In the direct-drive motor of a spraying drone, this shaft joins the turning bell to two 12 x 24 x 6 mm ball bearings and holds it down against 150 N of propeller thrust. Counted upward from the lower bearing's underside, the inner rings lie at 0 to 6 and 15 to 21 mm with a spacer between them, the aluminium bell with its 12 mm bore sits on the upper ring from 21 to 29.5 mm, and on the bell lies the propeller hub, which has to be centred by its 14 mm bore. Inner rings, spacer and bell must be clamped as one stack without play; the torque goes from bell to hub directly, speed reaches 4,400 rpm, spray gets in, and 3,000 are needed a year.

The bearings need a hard, round journal and the spray calls for stainless, so I take 420 steel: turned, hardened, and ground on its journals.

The shaft is 12 mm thick and goes in from above. A head of 13.96 mm, 2.5 mm high, rests on the bell and holds it down; the same head enters the hub's 14 mm bore and centres it. Under the head, 7.5 mm of the length is 0.03 mm thicker, which makes a press fit in the bell. No key is needed, since the torque doesn't pass through the shaft.

The lower end stops 0.3 mm inside the lower ring and is tapped M5. A screw with a washer therefore bears on the ring, not on the shaft, and draws rings, spacer and bell together. It also takes the 150 N.

CAD program (CadQuery, mm):

```python
"""Motor shaft. Its head holds the bell down against the thrust, and centres the hub. The lower bearing's underside lies at z = 17."""

import cadquery as cq

BEARING_ID = 12
BEARING_W = 6
BEARINGS_Z = (17, 32)
BELL_TOP = 46.5
SHAFT_HEAD_D, SHAFT_HEAD_H, SHAFT_PRESS, SHAFT_TAP = 14, 2.5, 0.03, 10
SHAFT_FOOT = BEARINGS_Z[0] + 0.3  # short, so that its screw clamps both inner rings and their spacer against the bell


def lathe(points):
    """A solid turned about z, from (radius, z) corners."""
    return cq.Workplane("XZ").polyline(points).close().revolve(360, (0, 0, 0), (0, 1, 0))


r, foot, seat, head = BEARING_ID / 2, SHAFT_FOOT, BEARINGS_Z[1] + BEARING_W, SHAFT_HEAD_D / 2 - 0.02
shaft = lathe([
    (0, foot),
    (r - 0.4, foot),
    (r, foot + 0.4),
    (r, seat + 0.5),
    (r + SHAFT_PRESS / 2, seat + 1),
    (r + SHAFT_PRESS / 2, BELL_TOP),
    (head, BELL_TOP),
    (head, BELL_TOP + SHAFT_HEAD_H - 0.5),
    (head - 0.5, BELL_TOP + SHAFT_HEAD_H),
    (0, BELL_TOP + SHAFT_HEAD_H),
])
shaft = shaft.cut(cq.Workplane("XY", origin=(0, 0, foot)).circle(5 / 2).extrude(SHAFT_TAP + 2))

result = shaft
```
